Line crews connect bare conductors to an outdoor fuse with this clamp, wearing gloves and using one spanner.

- It grips one conductor, 9 to 14.3 mm across, against a flat brass bar 36 wide and 4.76 thick. The conductor runs along the bar.
- An M10 bolt stands in the middle of the bar and projects 35 mm from its face. A conical washer 23 across and a nut, 11 mm together, go on top.
- The nut is tightened to 27 N·m, which pulls with about 13.5 kN.
- It mustn't turn with the nut.
- 200 A; rain and frost for 30 years, next to tinned brass.
- 40,000 a year, at a low price: machining should be avoided.

With the bolt in the middle, the conductor has to lie beside it, so the clamp works as a lever. The groove is centred 12.5 mm off the bolt, about as near as a 14.3 conductor can pass. On the other side a heel 2.5 high bears on the bar. The groove is 8.5 deep, so an 11 mm conductor sits level, and the clamp rocks by up to about 6° for the thinnest and thickest.

The heel bears about 15 mm from the bolt, so the conductor gets 13.5 x 15 / 27.5 = 7.4 kN. The groove's roof is therefore 5.5 thick, with a broad rib over it. Crossed ribs join the 4 mm plate to a boss 22 across. A tab beside the bar's edge stops turning.

Gravity die cast brass needs no machining here: the bolt hole is cast too, 11 mm widening to 13, which gives draft and lets the clamp tilt. It is tumbled and tinned.

CAD program (CadQuery, mm):

```python
"""Clamp."""

from math import radians, tan
import cadquery as cq

BOLT_HOLE = 11
CLAMP_L, CLAMP_W, CLAMP_T, CLAMP_H, CLAMP_BOSS, CLAMP_RIB = 32, 46, 4, 14, 22, 5
LIP_T, LIP_W, LIP_H = 5, 10, 8
GROOVE_R, GROOVE_DEPTH, GROOVE_Y, GROOVE_WALL = 7.2, 8.5, 12.5, 2.8  # for one conductor 9 to 14.3 across (50 mm2 to 4/0 ACSR)
ROCKER_H, ROCKER_W, ROCKER_L = 2.5, 11, 24  # the heel that it rocks on, 6 degrees at most either way
TAB_T, TAB_L, TAB_H = 4, 14, 7  # lies beside the terminal, so that the clamp can't turn


def rounded(length, width, radius):
    """A rectangle with rounded corners."""
    return cq.Sketch().rect(length, width).vertices().fillet(radius)


def arch(radius, top):
    """A section round the conductor, open toward the terminal."""
    lean = tan(radians(5))
    half = radius * tan(radians(45 - 5 / 2)) + 0.1
    corners = [
        (GROOVE_Y + half + top * lean, 0),
        (GROOVE_Y + half, top),
        (GROOVE_Y - half, top),
        (GROOVE_Y - half - top * lean, 0),
    ]
    return cq.Sketch().polygon(corners + corners[:1]).vertices(">Y").fillet(radius)


def conductor_groove(length):
    """The groove, and its window to the bolt."""
    window = (
        cq.Workplane("XY", origin=(0, GROOVE_Y / 2, 0))
        .rect(BOLT_HOLE - 1, GROOVE_Y)
        .extrude(GROOVE_R, taper=5)
    )
    return (
        cq.Workplane("YZ")
        .placeSketch(arch(GROOVE_R, GROOVE_DEPTH))
        .extrude(length / 2, both=True)
        .union(window)
    )


# the groove's roof carries the bolt's pull; its crown is flat, level with the boss
clamp = (
    cq.Workplane("YZ")
    .placeSketch(arch(GROOVE_R + GROOVE_WALL, CLAMP_H + 1))
    .extrude(CLAMP_L / 2, both=True)
)
foot = CLAMP_L / 2 - 2
crown = foot - CLAMP_H / tan(radians(80))
clamp = clamp.intersect(
    cq.Workplane("XZ")
    .polyline([(-foot, 0), (foot, 0), (crown, CLAMP_H), (-crown, CLAMP_H)])
    .close()
    .extrude(CLAMP_W, both=True)
)

plate = (
    cq.Workplane("XY")
    .placeSketch(rounded(CLAMP_L, CLAMP_W, 3))
    .extrude(CLAMP_T, taper=5)
    .faces(">Z")
    .edges()
    .fillet(1.5)
)
boss = cq.Solid.makeCone(
    CLAMP_BOSS / 2 + 1.5, CLAMP_BOSS / 2, CLAMP_H - CLAMP_T, pnt=cq.Vector(0, 0, CLAMP_T)
)
clamp = clamp.union(plate).union(cq.Workplane(obj=boss))

for length, turn in ((CLAMP_L, 0), (CLAMP_W, 90)):
    rib = (
        cq.Workplane("XY", origin=(0, 0, CLAMP_T))
        .rect(length - 4, CLAMP_RIB + 2)
        .workplane(offset=CLAMP_H - CLAMP_T)
        .rect(CLAMP_BOSS - 1, CLAMP_RIB)
        .loft()
        .rotate((0, 0, 0), (0, 0, 1), turn)
    )
    clamp = clamp.union(rib)

# a broad rib over the groove
broad_rib_l = CLAMP_W / 2 + 0.5
clamp = clamp.union(
    cq.Workplane("XY", origin=(0, broad_rib_l / 2, 0))
    .placeSketch(rounded(2 * CLAMP_RIB, broad_rib_l, 2))
    .extrude(CLAMP_H, taper=5)
)

lip = (
    cq.Workplane("XY", origin=(CLAMP_L / 2, 0, 0))
    .placeSketch(rounded(LIP_T, LIP_W, 1.5))
    .extrude(LIP_H, taper=5)
)
clamp = clamp.union(lip)

for length, width, height in ((ROCKER_L, ROCKER_W, ROCKER_H), (TAB_L, TAB_T, TAB_H)):
    underside = cq.Plane(origin=(0, (width - CLAMP_W) / 2, 0), xDir=(1, 0, 0), normal=(0, 0, -1))
    clamp = clamp.union(
        cq.Workplane(underside)
        .placeSketch(rounded(length, width, 1.5))
        .extrude(height, taper=5)
    )

bolt_hole = cq.Solid.makeCone(BOLT_HOLE / 2, BOLT_HOLE / 2 + 1, CLAMP_H)
clamp = clamp.cut(conductor_groove(CLAMP_L + LIP_T)).cut(cq.Workplane(obj=bolt_hole))

result = clamp
```
